Two of these stand upright at a drone's nose, one on each side of a small pilot camera. The job is one plate, usable on either side.

It stands between two horizontal plates, each 2 mm thick, whose facing surfaces are 31 mm apart. Each has a round-ended slot, 5.4 by 1.7 mm, with a 0.4 mm chamfer at its mouth. The two slots are in line vertically. The upper plate goes on last and, once its screws are out, lifts off. Measure from the slots' centre: the camera's M2 side screw is 4.2 mm forward of it, at mid-height, and the camera tilts about that screw.

Nothing may stand proud of the horizontal plates' outer faces, because another part lies flat there. The plate must not rattle, must pull out by hand for service, and must take 50 N pushed rearward on its front edge. Carbon laminate is ruled out. Yearly need: 600.

No rattle, yet removable by hand, points to a light press fit rather than glue or screws. I rout the plate from 1.5 mm phenolic laminate, with one tab at the top and one at the bottom.

A flat tab in a round-ended slot touches only at its four edges. At 4.66 mm long, those edges press 0.04 mm into the slot's ends. They must therefore stay square, and the part is not tumbled. The body is 31.08 mm tall, 0.08 mm more than the gap, so the horizontal plates spring and pinch its shoulders. The tabs are 1.9 mm high and end just below the outer faces. The cutter leaves a 0.6 mm radius at their roots, which sits in the slot's chamfer.

The front edge is 10.5 mm ahead of the slot centre, with faceted, rounded corners. A 50 N push there gives 50 × 31 / 4 = 388 N mm, about 26 MPa at the 2.2 mm pivot hole, well within the sheet's strength. A tall slot behind the hole lightens the plate.

The part in CadQuery (millimetres):

```python
"""Camera plate. Lies flat: X runs toward the tail, with the slots' centre at X = -55.5; Y is its height from its middle."""

from math import sqrt
import cadquery as cq

M2_CLEAR = 2.2
BAR_T = 3
CHEEK_T = 1.5
TAB_X = -55.5
TAB_SLOT_L, TAB_SLOT_W = 5.4, 1.7
CHEEK_BACK_X, CHEEK_W = -51, 15
NOSE_CUT_L, NOSE_CUT_H, NOSE_KNEE = 6, 7, 2.1    # two facets at each corner of the nose: their length and height; their knee, in from both edges
CHEEK_NOSE_R, CHEEK_BACK_R = 3, 0.5
CHEEK_NIP = 0.08             # taller than the gap, so that the horizontal plates spring and pinch its shoulders
CHEEK_SLOT_FROM, CHEEK_SLOT_W, CHEEK_SLOT_L, CHEEK_SLOT_R = 2.6, 3.4, 25.5, 1.1
PIVOT_FROM = 8.7
TAB_H, TAB_LEAD = 1.9, 0.3
TAB_GRIP = 0.04              # a tab's four edges press so far into the round ends of its slot
TAB_ROOT_R = 0.6             # left by the cutter; it lies in the slot's lead-in
POST_L = 28
BAY_H = BAR_T + POST_L
CHEEK_H = BAY_H + CHEEK_NIP
CHEEK_NOSE_X = CHEEK_BACK_X - CHEEK_W
TAB_W = TAB_SLOT_L - TAB_SLOT_W + sqrt((TAB_SLOT_W + 2 * TAB_GRIP) ** 2 - CHEEK_T ** 2)


def outline(*points):
    """A polygon that is symmetric about the X axis, from the corners of its upper half."""
    return [*points, *((x, -y) for x, y in reversed(points) if y)]


def is_tab_root(edge):
    """Whether an upright edge lies where a tab meets the plate."""
    c = edge.Center()
    return abs(c.x - TAB_X) < TAB_W / 2 + TAB_ROOT_R and abs(c.y) < (CHEEK_H + TAB_H) / 2


top = CHEEK_H / 2

tabs = (
    cq.Workplane("XY")
    .box(TAB_W, CHEEK_H + 2 * TAB_H, CHEEK_T, centered=(True, True, False))
    .edges("|Z").chamfer(TAB_LEAD)
    .translate((TAB_X, 0, 0))
)

slot = (
    cq.Workplane("XY")
    .box(CHEEK_SLOT_W, CHEEK_SLOT_L, CHEEK_T, centered=(True, True, False))
    .edges("|Z").fillet(CHEEK_SLOT_R)
    .translate((CHEEK_BACK_X - CHEEK_SLOT_FROM - CHEEK_SLOT_W / 2, 0, 0))
)

cheek = (
    cq.Workplane("XY")
    .polyline(outline((CHEEK_BACK_X, top), (CHEEK_NOSE_X + NOSE_CUT_L, top), (CHEEK_NOSE_X + NOSE_KNEE, top - NOSE_KNEE),
                      (CHEEK_NOSE_X, top - NOSE_CUT_H)))
    .close()
    .extrude(CHEEK_T)
    .edges("|Z").filter(lambda e: e.Center().x < TAB_X).fillet(CHEEK_NOSE_R)
    .union(tabs)
    .edges("|Z").filter(is_tab_root).fillet(TAB_ROOT_R)
    .edges("|Z and >X").fillet(CHEEK_BACK_R)
    .cut(slot)
    .pushPoints([(CHEEK_BACK_X - PIVOT_FROM, 0)])
    .circle(M2_CLEAR / 2)
    .cutThruAll()
)

result = cheek
```
